This cover closes the top of a robotic mower's chassis and carries its controls. Coordinates: ground under the drive axle, y rearward, z up.

- Deck at z 180, sealed by 4 mm cord squeezed to 2.8, its middle 1.5 mm inside the line (±70,-66), (±94,-46), (±97,60), (±82,200), (±60,262), (±52,312). Posts for 4.2 mm screws: (±68,-12,199), (±64,180,199), (0,299,188).
- Hatch: 4 mm pins at y -34, z 231, slots 3.4 wide at x ±59; shut, its edge lies at z 218.
- Stop button: 4 mm pin at y 187, z 231, arms at x ±38; spring at y 250 on z 191.
- Stop switch: holes at x -11.75 and -2.25, y 225.5, z 199.
- Circuit board: top at z 213.6, holes (±41,72), (±35,139), (±41,172). Display 52 x 28 at y 90; fifteen keys behind it.
- Buzzer at (-52,45).
- Height adjuster, 63 x 76, passes through at y 21.
- Rain; slaps on the button. 30,000 yearly.

So many parts hang on this one that I let a single moulding hold all their positions. It is ASA with a 3 mm wall, because it gets sun when the hatch is open and its foot must stay flat on the seal.

It rises in steps: a shoulder at z 202 with four of the screws, a console at z 225 that brings display and keys up to the hand, and a tail at z 191 that leaves the button room to rock. Bosses hang from the console's roof for board and buzzer, so their screws stay in the dry. A fence under the roof holds the keypad, and a recess 0.5 mm deep takes a clear film over the display.

Upright eyes, 2.2 mm thick at the edge, carry the hinge pins in 4.2 mm holes. Ribs stop the hatch, and a slapped button lands on the tail. Only the pin holes and the switch's screw holes need slides.

The part in FreeCAD (millimetres):

```python
"""Display cover."""

import math
import FreeCAD as App
import Part
from FreeCAD import Vector

UP = Vector(0, 0, 1)
DRAFT = 1.0
BOSS_DRAFT = 0.6
TAPPING = {2.2: (4.2, 1.8, 1.7, 2.5, 5.0), 2.9: (5.5, 2.4, 2.3, 3.3, 6.4), 3.5: (6.6, 2.9, 2.8, 4.0, 7.4), 4.2: (8.0, 3.5, 3.3, 4.7, 8.8), 4.8: (9.1, 4.0, 3.8, 5.4, 10.0)}


def slope(angle):
    return math.tan(math.radians(angle))


def both(points):
    """Places on both sides of the centre line."""
    return [(side * x, *rest) for x, *rest in points for side in ((1, -1) if x else (1,))]


def plan(half, radius):
    """A symmetric outline from its corners on one side, front to back."""
    return [Vector(x, y, 0) for x, y in half] + [Vector(-x, y, 0) for x, y in reversed(half)], radius


def pad(x, y, width, length, radius):
    return [Vector(x + i * width / 2, y + j * length / 2, 0) for i, j in ((1, -1), (1, 1), (-1, 1), (-1, -1))], radius


def hull(x, *circles):
    """The outline round circles (y, z, radius) that are listed anticlockwise, in the plane at x."""
    ways = [math.atan2(b[1] - a[1], b[0] - a[0]) - math.acos((a[2] - b[2]) / math.dist(a[:2], b[:2])) for a, b in zip(circles, (*circles[1:], circles[0]))]
    on = lambda c, way: Vector(x, c[0] + c[2] * math.cos(way), c[1] + c[2] * math.sin(way))
    edges = []
    for i, circle in enumerate(circles):
        start, end = ways[i - 1], ways[i]
        edges += [Part.Arc(on(circle, start), on(circle, start + (end - start) % math.tau / 2), on(circle, end)).toShape(),
                  Part.LineSegment(on(circle, end), on(circles[(i + 1) % len(circles)], end)).toShape()]
    return Part.Face(Part.Wire(edges))


def layer(outline, z, grow):
    """An outline (anticlockwise corners, corner radius) at height z, grown by so much."""
    corners, radius = outline
    bends = []
    for i, point in enumerate(corners):
        a = (point - corners[i - 1]).normalize()
        b = (corners[(i + 1) % len(corners)] - point).normalize()
        corner = point + (a + b).cross(UP) * (grow / (1 + a.dot(b))) + Vector(0, 0, z)
        if not radius:
            bends.append((corner, corner, corner))
            continue
        turn = a.cross(b).z
        r = radius + math.copysign(1, turn) * grow  # hollow corners get tighter as the outline grows
        reach = r * abs(turn) / (1 + a.dot(b))
        start, end = corner - a * reach, corner + b * reach
        centre = start + UP.cross(a) * math.copysign(r, turn)
        bends.append((start, centre + (corner - centre).normalize() * r, end))
    edges = []
    for i, (start, middle, end) in enumerate(bends):
        if radius:
            edges.append(Part.Arc(start, middle, end).toShape())
        edges.append(Part.LineSegment(end, bends[(i + 1) % len(bends)][0]).toShape())
    return Part.Wire(edges)


def drafted(outline, root, tip, grow=0.0, draft=DRAFT):
    """An outline, grown at height root, that narrows toward height tip."""
    return Part.makeLoft([layer(outline, root, grow), layer(outline, tip, grow - abs(tip - root) * slope(draft))], True, True)


def peg(x, y, diameter, root, tip, draft=BOSS_DRAFT):
    """A round boss or core pin with that diameter at height root, narrowing toward height tip."""
    base, way, length = Vector(x, y, root), Vector(0, 0, tip - root), abs(tip - root)
    if draft:
        return Part.makeCone(diameter / 2, diameter / 2 - length * slope(draft), length, base, way)
    return Part.makeCylinder(diameter / 2, length, base, way)


def boss(x, y, diameter, root, tip, draft=BOSS_DRAFT):
    """A boss with that diameter at its free end."""
    return peg(x, y, diameter + 2 * abs(tip - root) * slope(draft), root, tip, draft)


def rib(start, end, thickness, root, tip):
    """A rib that is that thick at its free edge."""
    a, b = Vector(*start), Vector(*end)
    side = (b - a).normalize().cross(UP) * (thickness / 2)
    return drafted(([a + side, b + side, b - side, a - side], 0), tip, root, draft=-BOSS_DRAFT)


def rod(start, end, diameter):
    way = Vector(*end) - Vector(*start)
    return Part.makeCylinder(diameter / 2, way.Length, Vector(*start), way)


def side_profile(points, half_width):
    """An outline (y, z) drawn right across."""
    corners = [Vector(-half_width, y, z) for y, z in points]
    return Part.Face(Part.makePolygon(corners + corners[:1])).extrude(Vector(2 * half_width, 0, 0))


HINGE_Y, HINGE_Z = -34, 231
HATCH_Z = 218  # lower edge
HATCH_END = 211
CHEEK_X = 59
PIN_D = 4
COIL_X = 31
COIL_R = 3.5
COIL_WIRE = 1.4
COIL_LEGS = (12, 16)
HATCH_PLAY = 0.6  # between its catch and the ribs under it
CATCH_Z = 200
BUTTON_Y, BUTTON_Z = 187, 231  # pivot of the stop button, well ahead of its face, so that a push anywhere on it turns it
BUTTON_ARM = 38
PAWL_WALL = (197.7, 201.7, 204.4)  # y of the wall between the arms: its front at the top and at the foot, and its back at the foot
TAIL_DECK = 191  # top of the display cover under the button
SPRING_Y = 250
SWITCH_Y = 225.5
DECK_Z = 180
CORD_SQUEEZED = 2.8
CHASSIS_SCREW, BOARD_SCREW = 4.2, 2.9
BOARD_THICK = 1.6
PANEL_AT = (0, 122, 212)
PANEL_HOLES = both([(41, -50), (35, 17), (41, 50)])
COVER = [(70, -66), (94, -46), (97, 60), (82, 200), (60, 262), (52, 312)]
CONSOLE, CONSOLE_END = [(51, -27.5), (52, -10), (68, 5), (67, 125), (54, 208)], 196
SHOULDER_Z, CONSOLE_Z, COVER_WALL = 202, 225, 3
COVER_SCREWS = both([(68, -12, SHOULDER_Z), (64, 180, SHOULDER_Z), (0, 299, TAIL_DECK)])  # on sealing washers, where water runs off
GUIDE = (63, 76)
GUIDE_Y = 21
GUIDE_R = 24
LCD_Y, LCD_WINDOW, FILM = 90, (52, 28), 0.5
KEYS = both([(0, 118, 12, 7), (17, 118, 12, 7), (36, 118, 10, 10), *[(x, y, 11, 7) for x in (0, 16) for y in (132, 144, 156)], (0, 168, 11, 7)])  # x, y, width, length
KEYPAD = [(44, 110.5), (44, 127), (27, 131), (27, 176)]
BUZZER, BUZZER_EARS = (-52, 45, 214), 12.5
BUZZER_SCREWS = [(BUZZER[0], BUZZER[1] + way * BUZZER_EARS, BUZZER[2]) for way in (1, -1)]
SWITCH_AT, SWITCH_CASE, SWITCH_PITCH, SWITCH_SCREW = (-7, SWITCH_Y, 199), (19.8, 6.4, 10.2), 9.5, 2.2  # subminiature microswitch, placed by the middle of its two holes
SWITCH_HOLES = [SWITCH_AT[0] + side * SWITCH_PITCH / 2 for side in (1, -1)]
GROMMET, GROMMET_PANEL = (22, SWITCH_Y, TAIL_DECK + 4), 1.5


def cover_outline():
    return plan(COVER, 12)


def guide_outline(gap=0.0):
    return pad(0, GUIDE_Y, GUIDE[0] + 2 * gap, GUIDE[1] + 2 * gap, GUIDE_R + gap)


def keypad_outline():
    return plan(KEYPAD, 3)


def pin_lug(x, y, z, foot, root):
    """An upright eye for a hinge pin."""
    eye = hull(x - 4, (y, z, 5), (y, foot - 8, root))
    return rib((x, y - root - 2), (x, y + root + 2), 2.2, foot - 1, z + 6).common(eye.extrude(Vector(8, 0, 0)))


def make_display_cover():
    foot, under, tail_under = DECK_Z + CORD_SQUEEZED, CONSOLE_Z - COVER_WALL, TAIL_DECK - COVER_WALL
    _, _, small, _, stud = TAPPING[BOARD_SCREW]
    hangers = [(PANEL_AT[0] + x, PANEL_AT[1] + y, PANEL_AT[2] + BOARD_THICK) for x, y in PANEL_HOLES] + BUZZER_SCREWS
    tail_step = lambda wall: side_profile([(CONSOLE_END - wall, TAIL_DECK - wall), (330, TAIL_DECK - wall), (330, 240), (CONSOLE_END - wall - 1, 240)], 120)
    lugs, rest = SWITCH_Y - SWITCH_CASE[1] / 2 - 0.06, HINGE_Y + COIL_LEGS[0] - 1.5

    cover = drafted(cover_outline(), foot, SHOULDER_Z).fuse(drafted(plan(CONSOLE, 6), SHOULDER_Z - 1, CONSOLE_Z))
    cover = cover.cut(tail_step(0)).removeSplitter()
    cover = cover.makeFillet(3.5, [e for e in cover.Edges if e.CenterOfMass.z > CONSOLE_Z - 0.001])
    for room in (drafted(cover_outline(), foot - 1, SHOULDER_Z - COVER_WALL, -COVER_WALL), drafted(plan(CONSOLE, 6), SHOULDER_Z - 5, under, -COVER_WALL)):
        cover = cover.cut(room.cut(tail_step(COVER_WALL)))
    cover = cover.removeSplitter()

    cover = cover.multiFuse([
        *[boss(x, y, stud, under + 1, z) for x, y, z in hangers],
        drafted(keypad_outline(), under + 1, under - 3, 1.5).cut(drafted(keypad_outline(), under - 4, under + 2, -0.2)),  # this fence squeezes the rim of the keypad
        *[rib((x, lugs - 8), (x, lugs), TAPPING[SWITCH_SCREW][4], TAIL_DECK - 1, SWITCH_AT[2] + 2.8) for x in SWITCH_HOLES],
        boss(*GROMMET[:2], 13.4, TAIL_DECK - 1, GROMMET[2]),
        *[pin_lug(x, HINGE_Y, HINGE_Z, SHOULDER_Z, 14) for x in (CHEEK_X, -CHEEK_X)],
        *[pin_lug(side * (BUTTON_ARM - 2.8), BUTTON_Y, BUTTON_Z, CONSOLE_Z, 6) for side in (1, -1)],
        *[rib((x, CONSOLE_END - 1.5), (x, HATCH_END - 1), 2.2, TAIL_DECK - 1, HATCH_Z - HATCH_PLAY) for x in (48, -48)],  # the hatch is shut against these
        *[rib((x, PAWL_WALL[2]), (x, HATCH_END), 2.4, TAIL_DECK - 1, CATCH_Z + 2) for x in (24, -24)],  # and the button rests against these
        rib((COIL_X - 6, rest), (COIL_X + 6, rest), 2.4, CONSOLE_Z - 1, HINGE_Z - COIL_R - COIL_WIRE / 2),
        boss(0, SPRING_Y, 7.4, TAIL_DECK - 1, TAIL_DECK + 5),
    ]).removeSplitter()

    cores = [
        *[peg(x, y, TAPPING[CHASSIS_SCREW][3], z - COVER_WALL - 1, z + 1, 0) for x, y, z in COVER_SCREWS],
        *[peg(x, y, small, z - 1, under + 0.8, 0.5) for x, y, z in hangers],
        *[rod((x, lugs - 9, SWITCH_AT[2]), (x, lugs + 1, SWITCH_AT[2]), TAPPING[SWITCH_SCREW][2]) for x in SWITCH_HOLES],
        drafted(guide_outline(0.4), under - 1, CONSOLE_Z + 1),
        drafted(pad(0, LCD_Y, *LCD_WINDOW, 2), under - 1, CONSOLE_Z + 1),
        drafted(pad(0, LCD_Y, LCD_WINDOW[0] + 10.6, LCD_WINDOW[1] + 10.6, 4), CONSOLE_Z + 1, CONSOLE_Z - FILM),
        *[drafted(pad(x, y, w + 0.8, h + 0.8, h / 2), under - 1, CONSOLE_Z + 1) for x, y, w, h in KEYS],
        peg(*BUZZER[:2], 5, under - 1, CONSOLE_Z + 1, 0),
        peg(*GROMMET[:2], 9.4, tail_under - 1, GROMMET[2] - GROMMET_PANEL),
        peg(*GROMMET[:2], 5, TAIL_DECK, GROMMET[2] + 1, 0),
        peg(0, SPRING_Y, 3.4, tail_under - 1, TAIL_DECK + 2.5),
        rod((-65, HINGE_Y, HINGE_Z), (65, HINGE_Y, HINGE_Z), PIN_D + 0.2),
        rod((-45, BUTTON_Y, BUTTON_Z), (45, BUTTON_Y, BUTTON_Z), PIN_D + 0.2),
    ]
    return cover.cut(cores).removeSplitter()


result = make_display_cover()
Part.show(result)
```
